Inside a robot's head, one bracket holds the plastic cover, a circuit board and the user's connectors. Datum: its seat on the casting below, on the head's middle plane; x is measured from the elbow axis and grows to the rear.

- Seat: M4 at (-129, ±22), tightened from above; free from x -135 to -118, where the heads of two other screws begin.
- Cover's inner faces: a rear step at z 87.5, back to x -118.5, with M3 at (-156, ±28) and (-128.5, ±29), and the top at z 198.5, with M3 at (-191, ±21). Above the step it narrows, to 63 inside at the top.
- Through the step: three Ø10 air fittings and one Ø12 socket, in a row at x -141.
- Under the step: a motor, 60 square, from x -210.5 to -150.5 and up to z 76.
- Board, 56 x 36: upright, facing forward, on four pressed-in standoffs 48 x 28 apart; one M4 earth screw nearby.
- A hand may push the cover back with 100 N at z 163.
- 400 a year.

All these faces lie square to each other, one above the next, so a single strip can visit them in turn. It is laser cut from 3 mm S355, bent four times into foot, riser, shelf, upright and top flange, and zinc plated.

The strip is 66 wide, and 56 forward of x -170, to suit the cover's narrower upper part. The shelf lies right under the step and carries the fittings, so their pull goes into steel and not plastic. M3 threads cut in the shelf and flange take the cover's screws. Two 7 mm holes in the shelf let the driver reach the foot's screws. These, the foot's own two, the shelf's rear M3 pair and the flange's pair lie within 2 mm of where a bend begins, and would be pulled out of shape if cut flat: they are drilled after bending, and the M3 then tapped.

If the bracket took the whole push, the shelf would be weakest, 77 mm below it: beside the fittings' holes 23 mm of width remains, so 7,700 / (23.2 × 3² / 6) = 221 MPa, against the steel's 355. The foot is short, so its screws work on a short lever: it bears only as far back as x -125.5, where its bend begins, 3.5 mm behind them. That pulls each with 100 × 163 / 3.5 / 2 = 2,330 N. An M4 tightened to 3 N m clamps with some 3 kN, so the foot stays down. The cover's rim rests on foam, 1 mm off the casting, and isn't counted on.

The model, in CadQuery:

```python
"""Head bracket. Carries the head's board, the user's connectors and the head cover. Its seat lies at z 416 here, which is z 0 in the brief."""

import cadquery as cq

CLEAR = {3: 3.4, 4: 4.5, 5: 5.5, 6: 6.6, 8: 9, 10: 11}


def pairs(*points):
    return [(x, side * y) for x, y in points for side in (1, -1)]


BOARD_HOLES = pairs((-24, 14), (24, 14))
POST_D = 4.2
WALL = 2.5  # of all mouldings
HEAD_PLATE_X = -191
TOP_PLATE_PITCH = 42
RIDGE_TOP = 417
RIDGE_FRONT = -134
MAST_SCREWS = pairs((-129, 22))
HEAD_TOP = 617
STEP_Z = 506
USER_X = -141
HEAD_UNIONS, HEAD_USER, STEP_SCREWS = [(USER_X, y) for y in (-24, -9.5, 5)], [(USER_X, 22)], pairs((-156, 28), (-128.5, 29))
MAST_T, MAST_W, MAST_TOP_W, MAST_WEB_X, MAST_X, MAST_END, HEAD_BOARD_Z = 3, 66, 56, -119.5, -183, -200, 550  # head bracket
HEAD_EARTH = [(0, 512)]  # on its upright, under the board
MAST_FOOT, SHELF_TOP, MAST_TOP = RIDGE_TOP - 1, STEP_Z - WALL, HEAD_TOP - WALL


def board_posts(z):
    return [(y, z + x) for x, y in BOARD_HOLES]


def corner_edges(body, corners):
    """The edges across the sheet at the given (x, z) corners."""
    return body.edges("|Y").filter(
        lambda e: any(abs(e.Center().x - x) < 0.01 and abs(e.Center().z - z) < 0.01 for x, z in corners)
    )


# The two sides of the bent sheet, from the foot to the top
MAST_FRONT = [(RIDGE_FRONT, MAST_FOOT), (MAST_WEB_X, MAST_FOOT), (MAST_WEB_X, SHELF_TOP),
              (MAST_X, SHELF_TOP), (MAST_X, MAST_TOP), (MAST_END, MAST_TOP)]
MAST_BACK = [(RIDGE_FRONT, MAST_FOOT + MAST_T), (MAST_WEB_X - MAST_T, MAST_FOOT + MAST_T), (MAST_WEB_X - MAST_T, SHELF_TOP - MAST_T),
             (MAST_X - MAST_T, SHELF_TOP - MAST_T), (MAST_X - MAST_T, MAST_TOP - MAST_T), (MAST_END, MAST_TOP - MAST_T)]
INNER_BENDS = [MAST_BACK[1], MAST_BACK[2], MAST_FRONT[3], MAST_BACK[4]]
OUTER_BENDS = [MAST_FRONT[1], MAST_FRONT[2], MAST_BACK[3], MAST_FRONT[4]]
MAST_WAIST_X = -170  # forward of here the bracket is narrower, to clear the cover's upper part

# A sheet bent at right angles, with an inner radius of one thickness
bracket = cq.Workplane("XZ").polyline(MAST_FRONT + MAST_BACK[::-1]).close().extrude(MAST_W / 2, both=True)
bracket = corner_edges(bracket, INNER_BENDS).fillet(MAST_T)
bracket = corner_edges(bracket, OUTER_BENDS).fillet(2 * MAST_T)

waist = (
    cq.Workplane("XY", origin=(0, 0, SHELF_TOP - MAST_T))
    .pushPoints(pairs(((MAST_END + MAST_WAIST_X) / 2, (MAST_TOP_W / 2 + MAST_W) / 2)))
    .rect(MAST_WAIST_X - MAST_END, MAST_W - MAST_TOP_W / 2)
    .extrude(MAST_TOP - SHELF_TOP + MAST_T)
)
bracket = bracket.cut(waist)

foot = cq.Workplane("XY", origin=(0, 0, MAST_FOOT))
shelf = cq.Workplane("XY", origin=(0, 0, SHELF_TOP))
top = cq.Workplane("XY", origin=(0, 0, MAST_TOP))
upright = cq.Workplane("YZ", origin=(MAST_X, 0, 0))

for plane, d, depth, places in [
    (foot, CLEAR[4], MAST_T, MAST_SCREWS),
    (shelf, 7, -MAST_T, MAST_SCREWS),  # for the driver
    (shelf, 10.2, -MAST_T, HEAD_UNIONS),
    (shelf, 12.2, -MAST_T, HEAD_USER),
    (shelf, 3, -MAST_T, STEP_SCREWS),
    (top, 3, -MAST_T, pairs((HEAD_PLATE_X, TOP_PLATE_PITCH / 2))),
    (upright, 4, -MAST_T, HEAD_EARTH),
    (upright, POST_D, -MAST_T, board_posts(HEAD_BOARD_Z)),
]:
    bracket = bracket.cut(plane.pushPoints(places).circle(d / 2).extrude(depth, combine=False))

result = bracket
```
